A 56 mm encoder at the back of a motor needs a splash-proof ring round it that also carries the signal connector; 12,000 a year. Taking the front joint face as datum, seen from the rear with y up, the ring enters a 73 mm seat 6.5 mm deep with a 70 x 1.5 O-ring, the encoder with its socket reaches 25 mm back, and a cover with a 70.96 mm spigot 2.2 mm long and a 71 x 1.5 O-ring closes the end, which may lie up to 38 mm back. The connector is 25.7 mm square with a 16 mm wire passage and four M3 screws on a 20 mm pitch, centred at x = 13, 18 mm back, on a top face 40 mm above the axis; M3 screws at (±30.5, ±33.5) run through from the cover into the piece ahead.

It is a ring with a constant section, so a sawn length of 6063-T6 extrusion gives outline and hollow together, and no die-casting tool is needed. The outside is 80 mm square with the corners on a 100 mm circle, which leaves metal for the through screws outside the seals.

The hollow is 67 mm, 5.5 mm clear of the encoder. The profile also has a rib at the top, 3 mm clear of it: the connector's inner screw holes are 7 mm deep and end 2 mm short of the rib's underside, so they do not leak into the room.

The connector's base ends 30.9 mm back, so the body is 33 mm long. In front I turn a 72.96 mm spigot 6 mm long with the O-ring groove; 1.8 mm of wall is left under the groove. At the rear a 71 mm step centres the cover, and a 75.2 mm step 1.2 mm deep squeezes the 1.5 mm cord by a fifth.

The model, in CadQuery:

```python
"""Encoder housing."""

import cadquery as cq

FLANGE_T = 8
BODY_W, BODY_CORNER_D = 80, 100
HOUSING_L = 138
SHIELD_L = 36
ENCODER_HOUSING_L = 33
SHIELD_AT = FLANGE_T + HOUSING_L
ENCODER_HOUSING_AT = SHIELD_AT + SHIELD_L
LEAD_IN, CAST_R = 0.5, 0.8
SMALL_SEAT_D = 73
SPIGOT_L = 6
SPIGOT_PLAY = 0.04
GROOVE_AT = 2
GROOVE_W = 2
GROOVE_DEPTH = 1.2
COVER_SEAT_D = 71
COVER_SPIGOT_L = 2.2
COVER_GROOVE_D = 75.2
ENCODER_ROOM_D = 67
COVER_RECESS = ENCODER_HOUSING_L - COVER_SPIGOT_L - 0.2
M3_CLEAR = 3.4
COVER_SCREW_XY = (30.5, 33.5)
BASE_HOLE_L = 7
BACKING_W = 6.4
BACKING_Y = 31
SIGNAL_X = -13
SIGNAL_AT = 200
BASE_SCREW_PITCH = 20
PASSAGE_D = 16


def corners(x, y):
    return [(x, y), (-x, y), (-x, -y), (x, -y)]


BASE_SCREWS = corners(BASE_SCREW_PITCH / 2, BASE_SCREW_PITCH / 2)


def turned(*points):
    """A round feature from (diameter, z) pairs, revolved about z."""
    section = cq.Workplane("XZ").polyline([(d / 2, z) for d, z in points]).close()
    return section.revolve(360, (0, 0, 0), (0, 1, 0))


def clipped_square(width, corner_d, z, length):
    """A square bar whose corners are turned off."""
    plane = cq.Workplane("XY", origin=(0, 0, z))
    return plane.rect(width, width).extrude(length).intersect(
        cq.Workplane("XY", origin=(0, 0, z)).circle(corner_d / 2).extrude(length)
    )


def spigot(seat_d, face, way):
    """(diameter, z) along a spigot with an O-ring groove, from its root on a face to its tip."""
    d, root = seat_d - SPIGOT_PLAY, seat_d - 2 * GROOVE_DEPTH
    steps = [(d, 0), (d, GROOVE_AT), (root, GROOVE_AT), (root, GROOVE_AT + GROOVE_W), (d, GROOVE_AT + GROOVE_W),
             (d, SPIGOT_L - LEAD_IN), (d - 2 * LEAD_IN, SPIGOT_L)]
    return [(across, face + way * along) for across, along in steps]


def connector_holes(x, z):
    """The wire passage and four M3 threads under a connector, on the body's top face."""
    top = (-x, BODY_W / 2, z)
    passage = cq.Workplane("XZ", origin=top).circle(PASSAGE_D / 2).extrude(PASSAGE_DEPTH)
    threads = cq.Workplane("XZ", origin=top).pushPoints(BASE_SCREWS).circle(1.5).extrude(BASE_HOLE_L)
    return passage, threads


PASSAGE_DEPTH = 16


def encoder_room(length):
    """The extrusion's hollow, with a rib under the connector's inner screws"""
    rib = (
        cq.Workplane("XY", origin=(-SIGNAL_X - BASE_SCREW_PITCH / 2, BACKING_Y + 4, -length))
        .rect(BACKING_W, 8)
        .extrude(2 * length)
    )
    return (
        cq.Workplane("XY", origin=(0, 0, -length))
        .circle(ENCODER_ROOM_D / 2)
        .extrude(2 * length)
        .cut(rib)
        .edges("|Z")
        .edges(cq.selectors.BoxSelector((-BODY_W, BACKING_Y - 0.1, -length), (BODY_W, BODY_W, length)))
        .fillet(CAST_R)
    )


past, end = BODY_CORNER_D + 2, ENCODER_HOUSING_L
passage, threads = connector_holes(SIGNAL_X, SIGNAL_AT - ENCODER_HOUSING_AT)
cover_screws = cq.Workplane("XY").pushPoints(corners(*COVER_SCREW_XY)).circle(M3_CLEAR / 2).extrude(end)

housing = clipped_square(BODY_W, BODY_CORNER_D, -SPIGOT_L, SPIGOT_L + end).cut(encoder_room(end))
# spigot, and the steps for the cover and its O-ring
housing = housing.cut(turned((past, 0), *spigot(SMALL_SEAT_D, 0, -1), (past, -SPIGOT_L)))
housing = housing.cut(
    turned((0, COVER_RECESS), (COVER_SEAT_D, COVER_RECESS), (COVER_SEAT_D, end - GROOVE_DEPTH),
           (COVER_GROOVE_D, end - GROOVE_DEPTH), (COVER_GROOVE_D, end), (0, end))
)
housing = housing.cut(passage).cut(threads).cut(cover_screws)

result = housing
```
